- Carries torque from a gearbox to the sprocket hub of a rubber track: 940 N m at peak, 1,200 N m for a moment, both ways, at up to 55 rpm.
- All positions are along the axis, from the machine's middle plane.
- Gearbox: hollow shaft, 35 H7 bore, from 12 to 114 mm, keyway 10 mm wide and 3.3 deep.
- Inner bearing: self-aligning roller bearing, 35 x 72 x 28, from 134.5 to 162.5.
- Sprocket hub: 38 mm bore, from 196 to 297.5, with the same keyway.
- Outer bearing: same type, from 297.5 to 325.5. It and the hub must be held endwise from the outer end.
- Across the shaft: track pull, 6.4 kN at 248 mm; the gearbox's torque reaction, 5.2 kN at 66 mm.
- The opposite side's shaft needs the room beyond the middle; stay 10 mm clear of it.
- 100 a year.

Torsion governs. In the 35 mm gearbox bore, 1,200 N m makes 16 x 1,200,000 / (pi x 35³) = 143 MPa, with a keyway as notch, so I choose 42CrMo4. Bending peaks at the inner bearing: 5.2 kN x 82.5 mm = 429 N m, or 102 MPa.

The shaft is 296.5 mm long and is turned on a centre. A 45 mm collar between 162.5 and 196 is the shoulder for the inner bearing on one side and the hub on the other. Diameters fall toward both ends for assembly. Bending and torque meet in the two corners at the foot of the collar, and if sharp these could start a fatigue crack. So each has a radius: 1 mm at the bearing, whose ring has room for it, and 0.6 mm at the hub, whose bore is chamfered 0.8 mm.

Two keyways, 90 mm long and 5 mm deep, lie in line and are milled in one set-up. With 80 mm of straight key, 940 N m presses with 224 MPa in the gearbox. The bearing seats are ground 0.02 mm over size, the gearbox and hub seats 0.03 under.

The 38 mm seat stops 1 mm short of the hub's end, and the shaft 3 mm short of the outer bearing's face. An M10 screw in the end, with a 45 mm washer under its head, thus clamps bearing and hub against the collar.

The model, in CadQuery:

```python
"""Drive shaft. Z runs outward along its axis from its inner end, which lies 26 mm from the machine's middle plane; Y values count from that plane."""

import cadquery as cq

LEAD = 0.8  # lead-in chamfer on turned edges
THREAD_PITCH = {3: 0.5, 4: 0.7, 5: 0.8, 6: 1, 8: 1.25, 10: 1.5, 12: 1.75, 16: 2}
SLIP = 0.03  # a slip fit, off the shaft
PRESS = 0.02  # m5 seats of the roller bearings' inner rings, and P9 keyways in the shaft
HULL_Y = 130
CARRIER_Y = 330
BEARING_22207 = (35, 72, 28)
HOUSING_LIP_T = 3.5
END_FLOAT = 1  # gap between each bearing and the lip of its housing
SHAFT_D, HUB_BORE, COLLAR_D, SHAFT_Y0, HUB_Y0 = BEARING_22207[0], 38, 45, 26, 196
INNER_BEARING_Y, SHAFT_WASHER_Y = HULL_Y + HOUSING_LIP_T + END_FLOAT, CARRIER_Y - HOUSING_LIP_T - END_FLOAT
OUTER_BEARING_Y = SHAFT_WASHER_Y - BEARING_22207[2]
SHAFT_THREAD_L = 25
SHAFT_L = SHAFT_WASHER_Y - 3 - SHAFT_Y0
SHAFT = [(d, y - SHAFT_Y0) for d, y in ((SHAFT_D - SLIP, HULL_Y), (SHAFT_D + PRESS, INNER_BEARING_Y + BEARING_22207[2]), (COLLAR_D, HUB_Y0),
                                        (HUB_BORE - SLIP, OUTER_BEARING_Y - 1), (SHAFT_D + PRESS, SHAFT_Y0 + SHAFT_L))]
COLLAR_FEET = [(INNER_BEARING_Y + BEARING_22207[2], 1), (HUB_Y0, 0.6)]  # y, radius in the corner; clears the bearing ring's corner and the hub's chamfer
KEY_W = 10
KEY_H = 8
KEY_L = 90
KEY_SEAT = 5
KEYS = [(74, SHAFT_D), (246, HUB_BORE)]  # y, diameter of the seat


def contour(steps):
    """Radius and z along a stepped outside, with a lead-in at both ends and on each edge that stands over 2 x LEAD proud."""
    points, start = [], 0
    for k, (d, end) in enumerate(steps):
        before, after = (not 0 <= n < len(steps) or d - steps[n][0] > 4 * LEAD for n in (k - 1, k + 1))
        points += [(d / 2 - LEAD, start), (d / 2, start + LEAD)] if before else [(d / 2, start)]
        points += [(d / 2, end - LEAD), (d / 2 - LEAD, end)] if after else [(d / 2, end)]
        start = end
    return points


def core_d(d):
    return round(d - THREAD_PITCH[d] + 0.01, 1)


def drill_depth(d, thread):
    return thread + 3 * THREAD_PITCH[d]


shaft = (
    cq.Workplane("XZ")
    .polyline([(0, 0), *contour(SHAFT), (0, SHAFT_L)])
    .close()
    .revolve(360, (0, 0), (0, 1))
)

for y, r in COLLAR_FEET:
    circles = shaft.edges("%CIRCLE").filter(lambda e: abs(e.Center().z - (y - SHAFT_Y0)) < LEAD / 2)
    shaft = circles.sort(lambda e: e.radius())[0].fillet(r)

for y, d in KEYS:
    keyway = (
        cq.Workplane("YZ", origin=(d / 2 - KEY_SEAT, 0, y - SHAFT_Y0))
        .slot2D(KEY_L - PRESS, KEY_W - PRESS, 90)
        .extrude(KEY_H)
    )
    shaft = shaft.cut(keyway)

# blind thread in the outer end
thread = cq.Workplane("XY", origin=(0, 0, SHAFT_L)).circle(10 / 2).extrude(-SHAFT_THREAD_L)
drill = cq.Workplane("XY", origin=(0, 0, SHAFT_L)).circle(core_d(10) / 2).extrude(-drill_depth(10, SHAFT_THREAD_L))
shaft = shaft.cut(thread).cut(drill)

result = shaft
```
